Inside a toy robot's head a loudspeaker, 28 mm across and 5.5 g, is pressed rim first against its seat, and this part keeps it there. The free side of the rim is flat from 23.4 mm outward, inside which the basket and magnet stand up; level with that face are two posts, 18.5 mm either side of the speaker's axis, with 1.7 mm holes. In a fall the speaker pushes back with about 5 N, and 200,000 sets are built a year.

Rim and posts lie in one plane, so the clamp can be completely flat: a 1.5 mm ABS ring with two ears, moulded in a plain open-and-shut tool.

The ring is 28 mm outside, like the speaker, and 24 mm inside. That clears the basket by 0.3 mm all round and leaves terminals and magnet open for the wires. The ears are 6 mm wide, with 2.5 mm holes for 2.2 mm screws. As the posts stop the ears, the screws can't crush the basket.

The weakest place is the ring itself, midway between the ears. With 2.5 N on each screw and an arm of 10.2 mm, its two 2 x 1.5 mm sections see about 17 MPa, less than half of what ABS takes.

It has no front or back, so it can't be fitted the wrong way.

The part in OpenSCAD (millimetres):

```openscad
// Speaker clamp.

$fn = 96;

SMALL_SCREW_CLEAR = 2.5;
CLAMP_X = 18.5;
CLAMP_T = 1.5;
SPEAKER_D = 28;  // outside diameter
SPEAKER_RIM = 2;  // width of the gasket on the rim

module speaker_clamp() {
    linear_extrude(CLAMP_T)
        difference() {
            union() {
                circle(d = SPEAKER_D);
                hull()
                    for (x = [-CLAMP_X, CLAMP_X])
                        translate([x, 0]) circle(d = 6);
            }
            circle(SPEAKER_D / 2 - SPEAKER_RIM);
            for (x = [-CLAMP_X, CLAMP_X])
                translate([x, 0]) circle(d = SMALL_SCREW_CLEAR);
        }
}

speaker_clamp();
```
